This is the sloping control panel of a two-burner gas stove. It leans back 25° from upright and meets a level deck. Positions are x from the centre and v down the slope from the line where the panel's outer face, carried on upward, meets the deck's upper surface.

- Two control units sit behind it at x = ±207, v = 42.5. Each has a 12 mm boss that comes through and M3 screws 15.5 mm to either side.
- Each control's trim ring has two hooks, 4 mm wide, 15.4 to 16.6 mm above and below the control's centre. They catch 0.6 mm behind the outer face.
- The deck's lip covers the face down to v = 3. The joint is permanent.
- Six fixings, up to 4 mm, enter from below at v = 88, x = ±30, ±289 and ±324, 8.5 mm behind the face.
- An oval badge, 62 x 28 mm, sits at x = 0, v = 44.
- Width is 709 mm at most.
- Each control takes a 20 N push and a 2.5 N m twist.
- It is wiped daily with wet cloths.
- 100,000 a year.

Wet cloths and a visible face call for stainless; grade 430 at 0.5 mm is enough and lets the trim hooks catch behind it. A 2.5 N m twist puts only 81 N on each of two screws 31 mm apart.

A flat sheet this long would drum, so I draw it as a shallow pan with edges turned back 16 mm. The upper edge folds to lie level under the deck, which gives spot welds a lap. The lower one carries the six 4.2 mm fixing holes. The upper corners are notched to clear the deck's lip.

The badge gets a flat pad raised 1 mm, slightly larger than itself. Two recesses, 2.4 mm at their deepest, fade out across the face. Their sloped sides draw without undercut.

At 100,000 a year a press line of blank, draw, trim and pierce pays. The 12.6 mm boss holes, screw holes and hook slots are pierced after drawing, so they keep their places.

The part in FreeCAD (millimetres):

```python
"""Front. The origin is at x = 0, v = 0 on the outer face's plane; y runs up the slope (y = -v) and z outward.
The face itself starts 0.55 mm lower, under the deck's 0.5 mm sheet."""

from math import cos, radians, sin, tan

import FreeCAD as App
import Part
from FreeCAD import Vector

WIDTH = 710
SKIN = 0.5
EDGE_R = 2.5
CORNER_R = 10
LIP = 3
LEAN, FRONT_H, FRONT_FLANGE = 25, 88, 16  # the front leans back from upright
SIN = sin(radians(LEAN))
COS = cos(radians(LEAN))
BURNER_X = 207
KNOB_DOWN = 42.5
BADGE_DOWN = 44
BADGE_SIZE = (62, 28)
BADGE_PAD = 1
RIVET_D, RIVET_IN, RAIL_RIVETS, BRACE_SCREW_X = 4, 8.5, (289, 324), 30
RIVET_HOLE = RIVET_D + 0.2
M3_CLEAR = 3.4
HOOK_YS = (15.4, 16.6)
HOOK_W = 4
SCREW_X = 15.5
BOSS_D = 12


def z_edges(shape):
    """The edges parallel to z."""
    return [e for e in shape.Edges if e.tangentAt(e.FirstParameter).cross(Vector(0, 0, 1)).Length < 1e-6]


def scoop_outline(z):
    """The scoop's outline at height z over its floor; the two walls by the rounded corner flare by 60 degrees."""
    grow = z * tan(radians(60))
    r = 10 + grow
    back, side = Vector(0, 1, 0), Vector(-64, 18, 0).normalize()  # the walls' outward normals
    centre = Vector((10 * side.y - 10) / side.x, -10, z)
    start, end = centre + back * r, centre + side * r
    arc = Part.Arc(start, centre + (back + side).normalize() * r, end).toShape()
    low = Vector(-18, -64, z) + side * grow
    lines = Part.makePolygon([end, low, Vector(180, low.y, z), Vector(180, grow, z), start])
    return Part.Wire([arc, *lines.Edges])


def ellipse(a, b, z):
    return Part.Wire([Part.Ellipse(Vector(0, -BADGE_DOWN, z), a, b).toShape()])


def front_form(inset):
    """All that lies behind the front's outer (0) or inner (SKIN) face."""
    half = WIDTH / 2 - SKIN - inset
    upper = [((d * SIN - SKIN - inset) / COS, -d) for d in (24, inset)]
    section = [*upper, (inset - FRONT_H, -inset), (inset - FRONT_H, -24), upper[0]]
    form = Part.Face(Part.makePolygon([Vector(-half, y, z) for y, z in section])).extrude(Vector(2 * half, 0, 0))
    form = form.makeFillet(CORNER_R - inset, z_edges(form))
    rim = [e for e in form.Edges if all(abs(v.Z + inset) < 1e-6 for v in e.Vertexes)]
    form = form.makeFillet(EDGE_R - SKIN - inset, rim)

    deepest, outer, lower = Vector(78, -14, -2.5 - inset), Vector(245, -10, -inset), Vector(64, -68, -inset)
    along = outer - deepest
    normal = (lower - deepest).cross(along)
    # fades out downward and toward the end
    scoop = Part.makeLoft([scoop_outline(0), scoop_outline(3)], True, True)
    scoop.Placement = App.Placement(deepest, App.Rotation(along, normal.cross(along), normal, "ZXY"))
    scoop = Part.Compound([scoop])
    form = form.cut(scoop).cut(scoop.mirror(Vector(0, 0, 0), Vector(1, 0, 0)))

    badge = Part.makeLoft(
        [
            ellipse(BADGE_SIZE[0] / 2 + 3, BADGE_SIZE[1] / 2 + 3, -inset),
            ellipse(BADGE_SIZE[0] / 2 + 1, BADGE_SIZE[1] / 2 + 1, BADGE_PAD - inset),
        ],
        True,
    )
    return form.fuse(badge)


FIXING_XS = [s * x for x in (BRACE_SCREW_X, *RAIL_RIVETS) for s in (-1, 1)]  # two screws, then four rivets
STEM_HOLES = [(0, BOSS_D + 0.6), (-SCREW_X, M3_CLEAR), (SCREW_X, M3_CLEAR)]

front = front_form(0).cut(front_form(SKIN))
front = front.cut(Part.makeBox(2 * WIDTH, 300, 14, Vector(-WIDTH, -150, -FRONT_FLANGE - 14)))

# corner notches, under the top's lip
for x in (-WIDTH / 2, WIDTH / 2):
    front = front.cut(Part.makeBox(2 * 13, 30, 31, Vector(x - 13, 0.5 - LIP, -30)))

for x, d in STEM_HOLES:
    for burner_x in (-BURNER_X, BURNER_X):
        front = front.cut(Part.makeCylinder(d / 2, 2, Vector(burner_x + x, -KNOB_DOWN, -1.5)))

hook_y0, hook_y1 = HOOK_YS[0] - 1, HOOK_YS[1] + 0.1
for x in (-BURNER_X, BURNER_X):
    for y in (-hook_y1, hook_y0):
        hole = Part.makeBox(HOOK_W + 1, hook_y1 - hook_y0, 2, Vector(x - (HOOK_W + 1) / 2, y - KNOB_DOWN, -1))
        front = front.cut(hole.makeFillet(0.3, z_edges(hole)))

for x in FIXING_XS:
    front = front.cut(
        Part.makeCylinder(RIVET_HOLE / 2, 2, Vector(x, -FRONT_H - 1, -RIVET_IN), Vector(0, 1, 0))
    )

result = front
Part.show(result)
```
